The forearm of a surgical robot is a tube. At its far end the first wrist joint must plug on, and come off again in the workshop. This part joins the two. Zero is the face of the wrist joint's socket; plus runs into the forearm.

1. Socket: bore Ø62, 9 deep. Six M3 countersunk screws come in radially at −4.4, from 30° on. One M3 set screw at −4.4 and 0° reaches in to a radius of 29.5 and clocks the joint.
2. Tube: Ø75 outside, Ø69 inside, ending at +2. It has four countersunk holes for M3 × 8, 11 from its end, at 45° and every 90°. This joint is permanent.
3. Three wires with plugs up to 3 × 3.4 mm pass through the middle.
4. Bending: 28 N·m when the wrist drive gives its peak.

100 a year. The outside is wiped with disinfectant.

Two plugs back to back do the job, with a rim between them. I turn the part from thick 6061 tube.

The wrist side is a spigot Ø61.92 and 8.5 long, so it stops on the rim and not on the socket's floor. Six M3 threads lie 4.4 behind the rim. Under 28 N·m the hardest loaded screw takes about 2 × 28,000 / (6 × 31) = 300 N. A slot 3.2 wide, open at the spigot's end, takes the tip of the set screw and leaves only one way to fit the joint.

The forearm side is a plug Ø68.8 and 22 long. The 0.2 mm in the tube is for adhesive, on about 4,500 mm². Four M3 screws back it up; alone they would see about 400 N each.

The rim is Ø75 and 2 thick, flush with the tube. Its edge is wiped too, and chlorine or strong alkali in a disinfectant pits bare 6061, so I have the edge and its two chamfers painted with two-part epoxy, 0.05 mm thick. That makes the rim Ø75.1, which the hand doesn't feel. All else is masked: paint on the rim's faces would shift the joint, and on the plug it would come between adhesive and metal. A Ø51 bore runs through: it leaves 5.5 mm of wall for the spigot's threads and ample room for wires and plugs.

The model, in CadQuery:

```python
"""Forearm tube end."""

import cadquery as cq

SPIGOT_PLAY = 0.08
BOND = 0.2  # bonded tube joints, on the diameter
SLOT_W = 3.2  # for the alignment screw

# J4 to J6: coupling
band_w = 8.8
spigot_d, spigot_bore, spigot_len = 62, 51, 8.5
screw, ring_count = 3, 6

TUBE_WALL = 3
FORE_TUBE_D, FORE_RIM, FORE_LAP = 75, 2, 22  # the rim's edge gets 0.05 of paint, which is not drawn

plug = FORE_TUBE_D - 2 * TUBE_WALL - BOND
slot_top = 2 - band_w / 2


def radial_holes(d, z, length, count):
    """Holes from the axis outwards, the first half a step from +x."""
    hole = cq.Workplane("YZ", origin=(0, 0, z)).circle(d / 2).extrude(length)
    holes = cq.Workplane("XY")
    for k in range(count):
        holes = holes.add(hole.rotate((0, 0, 0), (0, 0, 1), (180 + 360 * k) / count))
    return holes


# spigot, rim and plug
spigot = cq.Workplane("XY").circle((spigot_d - SPIGOT_PLAY) / 2).extrude(-spigot_len).faces("<Z").edges().chamfer(0.8)
rim = cq.Workplane("XY").circle(FORE_TUBE_D / 2).extrude(FORE_RIM).faces("<Z or >Z").edges().chamfer(0.3)
tube_plug = (
    cq.Workplane("XY").workplane(offset=FORE_RIM)
    .circle(plug / 2).extrude(FORE_LAP)
    .faces(">Z").edges().chamfer(1)
)
piece = rim.union(spigot).union(tube_plug)

# bore
bore = cq.Workplane("XY").workplane(offset=-spigot_len).circle(spigot_bore / 2).extrude(spigot_len + FORE_RIM + FORE_LAP)
piece = piece.cut(bore)
piece = piece.faces("<Z").edges(cq.selectors.RadiusNthSelector(0)).chamfer(0.5)
piece = piece.faces(">Z").edges(cq.selectors.RadiusNthSelector(0)).chamfer(1)

# alignment slot
slot = (
    cq.Workplane("XY")
    .box(spigot_d - spigot_bore, SLOT_W, spigot_len)
    .translate(((spigot_d + spigot_bore) / 4, 0, slot_top - spigot_len / 2))
)
piece = piece.cut(slot)

# coupling screws
for hole in radial_holes(screw, -band_w / 2, spigot_d / 2 + 0.3, ring_count).vals():
    piece = piece.cut(cq.Workplane(obj=hole))

# tube screws
for hole in radial_holes(3, FORE_RIM + FORE_LAP / 2, FORE_TUBE_D / 2, 4).vals():
    piece = piece.cut(cq.Workplane(obj=hole))

result = piece
```
